- Job: hold 24 snap-cap tubes upright and cold, standing on ice, dry ice or a bench.
- Tube: body 7.9 mm, rim 10 mm, 30 mm from tip to rim, tip radius 1.5 to 2.4 mm. The sample reaches 25 mm above the tip.
- Hole for it: 8.1 mm, lead-in at least 0.5 mm; finished play 0.1 to 0.3 mm.
- Measured from the top face: sample wholly below, rim at least 3 mm above. At least 7 mm between rims.
- Load: 70 N down on any tube, without rocking the block or jamming the tube.
- Lifted by one wet gloved hand; at most 0.8 kg and 130 x 90 x 40 mm.
- Must store at least 500 J/K and keep coolant out from below.
- Sees -196 to 121 °C, meltwater, detergent and 70% ethanol.
- 1,500 a year.

Storing 500 J/K takes at least 0.56 kg of aluminium, and the limit is 0.8 kg. A solid 6061-T6 block of 117 x 79 x 33 mm weighs 0.71 kg and stores 640 J/K.

Sample and rim confine the well depth to 25 to 27 mm, so it is 26 mm, over a closed 7 mm floor. Four rows of six at 18.5 mm leave 8.5 mm between rims and keep every well inside the flat foot.

Each bore narrows in a cone of 10° half angle to stay close to the tube. It ends in a 2.5 mm radius, blunter than the tube's tip, so a tube whose own taper is no blunter than the cone stands on its tip, and the 70 N does not wedge it.

A groove 2.2 mm deep, all round, gives wet fingers a ledge within the outline. Bevels of 3.5 mm blunt the outer edges.

The block is milled from flat bar, because casting draft would take the play over its limit. Ball mills of 5 and 20 mm set the seat and groove radii. Anodising protects the surface.

The model, in build123d:

```python
"""Block."""

from math import cos, radians, sin, tan
from build123d import *

LENGTH, WIDTH, HEIGHT = 117, 79, 33
CORNER_R = 12
BEVEL = 3.5  # 45 degrees
GROOVE_R = 10
GROOVE_DEPTH = 2.2
COLUMNS, ROWS, PITCH = 6, 4, 18.5
WELL_D = 8.1
LEAD_IN = 0.5  # 45 degrees
WELL_DEPTH = 26  # covers a full sample and leaves the rim and the cap free to grip
SEAT_ANGLE = 10  # half angle of the cone, which stays clear of the tube's own
TIP_R = 2.5  # round end, blunter than a tube's tip, which stands on it and so can't wedge
TIP_CENTRE = WELL_DEPTH - TIP_R
SEAT_TOP = TIP_CENTRE - (WELL_D / 2 - TIP_R / cos(radians(SEAT_ANGLE))) / tan(radians(SEAT_ANGLE))


def well():
    """The room of one well, its mouth at z = 0: lead-in, bore, cone and round end."""
    seat = radians(SEAT_ANGLE)
    cone_end = (TIP_R * cos(seat), -TIP_CENTRE - TIP_R * sin(seat))
    with BuildPart() as room:
        with BuildSketch(Plane.XZ):
            with BuildLine():
                Polyline((0, -WELL_DEPTH), (0, 0), (WELL_D / 2 + LEAD_IN, 0),
                         (WELL_D / 2, -LEAD_IN), (WELL_D / 2, -SEAT_TOP), cone_end)
                RadiusArc(cone_end, (0, -WELL_DEPTH), TIP_R)
            make_face()
        revolve(axis=Axis.Z)
    return room.part


with BuildPart() as block:
    # Body, bevelled round the top and the underside
    with BuildSketch() as outline:
        RectangleRounded(LENGTH, WIDTH, CORNER_R)
    extrude(amount=HEIGHT)
    chamfer(block.edges().filter_by(Plane.XY), BEVEL)

    # Finger groove
    with BuildSketch(Plane.YZ):
        with Locations((WIDTH / 2 + GROOVE_R - GROOVE_DEPTH, HEIGHT / 2)):
            Circle(GROOVE_R)
    sweep(path=Pos(Z=HEIGHT / 2) * outline.wire(), mode=Mode.SUBTRACT)

    # Wells
    with Locations((0, 0, HEIGHT)), GridLocations(PITCH, PITCH, COLUMNS, ROWS):
        add(well(), mode=Mode.SUBTRACT)

result = block.part
```
